The front deck covers the electrical compartment of a palletizing station and comes off for service. Measured from the station's front face and middle, it fills the space from 4 mm back to the rear deck at 481 mm, 746 mm wide, its top 212 mm above the floor. It rests on a welded frame 736 mm wide, 209 mm high and open between walls 410 mm apart. The frame's sides have M5 threads at 160 and 400 mm back, 47 mm below the deck's top; its width varies, and slotted shims make that up. Pallet rails beside the frame reach to 62 mm below the deck's top. Two snap-in handles need cutouts of 36 x 96 mm and 16 mm of depth, which the frame leaves beside the compartment only from 215 to 288 mm off the middle, with a cross plate at 305 mm back. The compartment holds 230 V wiring, so a 2.5 mm² earth lead from the mains terminals goes to an M5 x 10 weld stud under the deck, 60 mm right of the middle and 150 mm back. A 20 kg tool case may be set down on it. 300 a year.

A lid that lifts off in one piece and is held from the sides is a folded tray turned over. I cut it by laser from 3 mm S235 and fold down two skirts.

The skirts are 60 mm deep: they cover the screws and end 2 mm above the pallet rails. They stand 740 mm apart inside, so the frame has 2 mm of room on each side and the deck goes on even when welding has drawn it out of size. Shims fill the rest at each screw, and 6 mm holes take the M5 screws.

The handle cutouts lie 262 mm off the middle and end 280 mm back. That puts them over the frame's free pockets and short of the cross plate.

The earth stud is a bought part and is not in the program. It must be welded on before the deck is painted, with its thread masked: without it, a loose live wire could put 230 V on the deck.

With 200 N in the middle of the 410 mm span the moment is 20.5 N·m. If only a 100 mm wide strip carried it, the stress would be 137 MPa, below the yield of 235. The deck weighs about 9.4 kg, which two hands can lift.

The part in CadQuery (millimetres):

```python
"""Front deck. x runs from the station's middle, y back from its front face, and z up from the deck's top, 212 above the floor."""

import cadquery as cq

BASE_WIDTH = 746
DECK = 3
DECK_SKIRT = 60
PANEL = 4
DECK_SCREW_DROP = 44
DECK_SEAM = 480
FRONT_DECK_SCREWS = (160, 400)

HANDLES, HANDLE_CUTOUT = [(side * 262, 232) for side in (-1, 1)], (36, 96)


def deck_sheet(start, end, screws):
    corner = cq.Workplane("XY", origin=(0, start, -DECK_SKIRT))
    outside = (
        corner.box(BASE_WIDTH, end - start, DECK_SKIRT, centered=(True, False, False))
        .edges("|Y and >Z")
        .fillet(2 * DECK)
    )
    inside = (
        corner.box(BASE_WIDTH - 2 * DECK, end - start, DECK_SKIRT - DECK, centered=(True, False, False))
        .edges("|Y and >Z")
        .fillet(DECK)
    )
    holes = (
        cq.Workplane("YZ")
        .pushPoints(deck_screws(screws))
        .circle(6 / 2)
        .extrude(BASE_WIDTH / 2 + 1, both=True)
    )
    return outside.cut(inside).cut(holes)


def deck_screws(along):
    return [(y, -DECK - DECK_SCREW_DROP) for y in along]


handle_cutouts = cq.Workplane("XY").pushPoints(HANDLES).box(*HANDLE_CUTOUT, 3 * DECK)
deck = deck_sheet(PANEL + 0.5, DECK_SEAM, FRONT_DECK_SCREWS).cut(handle_cutouts)

result = deck
```
